Thirty guards a year are needed for the chain side of a pallet roller conveyor 1,676 mm long, in a fenced area with abrasive dust. With the top inner edge of the conveyor's 6.35 mm side plate as datum, two chain rows run 30 to 88 mm inward with their tops 53 mm down, the rollers' shells, 88.9 mm in diameter at 152.4 mm pitch, begin 104 mm inward with their tops 57 mm down, and M10 axle bolt heads stand 12.8 mm outward from the datum, centred 101 mm down. Two lugs level with the side plate's top, 305 and 1,372 mm from one end, have M6 threads 20 mm inward, and the guard must come off for greasing. A separate end plate, reaching at most 66 mm down over the chains, closes the top of the guard at the end from which the lugs are measured; the other end faces a pallet lift.

A hood open at the bottom covers the chains and lifts off after two screws. It is one strip of 3.04 mm S235, laser-cut and folded twice. The end plate is welded on, and both are then painted orange as a guard.

The top rests on the side plate and lugs. The outer skirt hangs 14 mm outward, which clears the bolt heads by just over 1 mm, and reaches 115 mm down, past the heads' lower edge at about 111 mm. The inner lip stands at 98 mm, 10 mm beyond the chains and 3 mm short of the roller shells.

That lip is only 40 mm deep. It ends 17 mm above the roller tops, so it cannot rub on them. A finger could still pass through that gap. Between two rollers a whole hand can reach under the lip to the chains, as the shells stand 63.5 mm apart at their narrowest. The end toward the lift is open too, and when the lift is up the nearest chain lies within reach, 28 mm inside. At the other end a hand can reach a chain just as near by going under the end plate, as the chains run down to about 150 mm and the plate stops at 66 mm. The site fence has to cover all of this. The folds also stiffen the hood over its 1,067 mm between screws.

The part in FreeCAD (millimetres):

```python
"""Bed chain cover."""

import math

import FreeCAD as App
import Part
from FreeCAD import Vector

T3 = 3.04
CLEAR = {4: 4.5, 5: 5.5, 6: 6.6, 8: 9, 10: 11, 12: 13.5, 16: 17.5, 20: 22}
ROLLER_PITCH = 152.4
OUT_ROLLERS = 11


def outline(corners):
    """A polygon face from pairs of a point and the radius that rounds its corner."""
    bends = []
    for i, (p, radius) in enumerate(corners):
        if not radius:
            bends.append([p])
            continue
        u = (corners[i - 1][0] - p).normalize()
        v = (corners[(i + 1) % len(corners)][0] - p).normalize()
        half = u.getAngle(v) / 2
        setback = radius / math.tan(half)
        middle = p + (u + v).normalize() * (radius / math.sin(half) - radius)
        bends.append([p + u * setback, middle, p + v * setback])
    edges = []
    for a, b in zip(bends, bends[1:] + bends[:1]):
        if len(a) == 3:
            edges.append(Part.Arc(*a).toShape())
        edges.append(Part.LineSegment(a[-1], b[0]).toShape())
    return Part.Face(Part.Wire(edges))


def folded(t, *corners):
    """The section, in y and z, of a folded sheet that lies to the left of the corners."""
    points = [Vector(0, y, z) for y, z in corners]
    lefts = [Vector(1, 0, 0).cross(b - a).normalize() for a, b in zip(points, points[1:])]
    r = 1.25 * t  # inside radius
    near, far = [], []
    for p, a, b in zip(points, lefts[:1] + lefts, lefts + lefts[-1:]):
        q, turn = p + (a + b) * (t / (1 + a.dot(b))), a.cross(b).x
        bent = abs(turn) > 1e-6
        near.append((p, r + t * (turn > 0) if bent else 0))
        far.append((q, r + t * (turn < 0) if bent else 0))
    return outline(near + far[::-1])


def cover_lug_xs(count):
    return [2 * ROLLER_PITCH, (count - 2) * ROLLER_PITCH]


def chain_cover(count):
    section = folded(T3, (-14, -115), (-14, 0), (98, 0), (98, -40))
    sheet = section.extrude(Vector(count * ROLLER_PITCH, 0, 0))
    holes = [Part.makeCylinder(CLEAR[6] / 2, T3 + 2, Vector(x, 20, -1)) for x in cover_lug_xs(count)]
    return sheet.cut(holes)


cover = chain_cover(OUT_ROLLERS)

result = cover
Part.show(result)
```
